- Hangs a drone's 1 kg sensor head on its four vibration isolators. 60 a year.
- Datum: centre of the head's flat top, x rearward, mm.
- Head top: 82 x 78, with M3 threads at (−26, ±33.5) and (36, ±28). An opening of 62 x 56 at (−3, 0) has to be closed against drips.
- Isolators above: 12 mm square feet with M3 threads at (−47, 0), (−2, ±46) and (58, 0). Their screws come from below; the head has pockets for screw heads there.
- A 4 mm cable with its plugs already fitted passes down at (20, −22) in a split grommet made for a 7 mm hole in a 2 mm sheet.
- A landing at 3 g loads it with 30 N, shared by the isolators.

All four isolators stand outside the 82 x 78 mm face, so the part is a flat plate with arms. It is laser-cut from 2 mm 6061-T6, the thickness the grommet needs.

The middle covers the 82 x 78 mm top and, with the cable's slot sealed, closes the opening. Two crossing strips, 16 mm wide with round ends, run out to the isolators. The longest overhang is 17 mm, at the rear. With a quarter of 30 N there, the bending moment is 0.13 N m and the stress about 12 MPa.

All eight screw holes are 3.4 mm. The cable's hole is 7 mm and is open to the plate's edge through a 4.4 mm slot, so the finished cable is laid in from the side and no plug has to pass the hole.

The slot crosses the opening's edge at y = −28, and the grommet's rim, 9.4 mm across, ends at y = −26.7. Left open, the slot would let drips in through a gap 4.4 mm wide and at least 1.3 mm long. So once the cable is in and the plate is screwed down, the slot is filled with silicone sealant from the grommet to the plate's edge, a length of 13.5 mm. The sealant is a neutral-cure one, as the acetic kind gives off vapour that corrodes electronics. Whoever takes out the cable or lifts the plate later has to cut the sealant out and fill the slot anew.

The part in CadQuery (millimetres):

```python
"""Head plate. The origin is 150 mm behind the centre of the head's top, so x here is the brief's x less 150; z = 0 is the plate's underside."""

import math
import cadquery as cq

M3_CLEAR = 3.4
GROMMET_D = 7
LOOM_NOTCH = 4.4
ISOLATORS = [(-197, 0), (-152, 46), (-152, -46), (-92, 0)]
OUTRIGGER_WIDTH = 14
HEAD_PLATE_T = 2
PLINTH = (82, 78)
PLINTH_X = -150
HEAD_SCREWS = [(-176, 33.5), (-176, -33.5), (-114, 28), (-114, -28)]
HEAD_CABLE_AT = (-130, -22)

plate = (
    cq.Workplane("XY")
    .center(PLINTH_X, 0)
    .rect(*PLINTH)
    .extrude(HEAD_PLATE_T)
    .edges("|Z")
    .fillet(10)
)
for a, b in (ISOLATORS[::3], ISOLATORS[1:3]):
    width = OUTRIGGER_WIDTH + 2
    outrigger = (
        cq.Workplane("XY")
        .center((a[0] + b[0]) / 2, 0)
        .slot2D(math.dist(a, b) + width, width, 90 * (a[1] != b[1]))
        .extrude(HEAD_PLATE_T)
    )
    plate = plate.union(outrigger)

plate = (
    plate.faces(">Z")
    .workplane(origin=(0, 0, HEAD_PLATE_T))
    .pushPoints(HEAD_SCREWS + ISOLATORS)
    .hole(M3_CLEAR)
    .faces(">Z")
    .workplane(origin=(0, 0, HEAD_PLATE_T))
    .pushPoints([HEAD_CABLE_AT])
    .hole(GROMMET_D)
)

# The cable's slot, filled with silicone sealant once the cable is in and the plate is screwed down
cable_slot = (
    cq.Workplane("XY")
    .center(HEAD_CABLE_AT[0], (HEAD_CABLE_AT[1] - PLINTH[1]) / 2)
    .rect(LOOM_NOTCH, HEAD_CABLE_AT[1] + PLINTH[1])
    .extrude(HEAD_PLATE_T)
)

result = plate.cut(cable_slot)
```
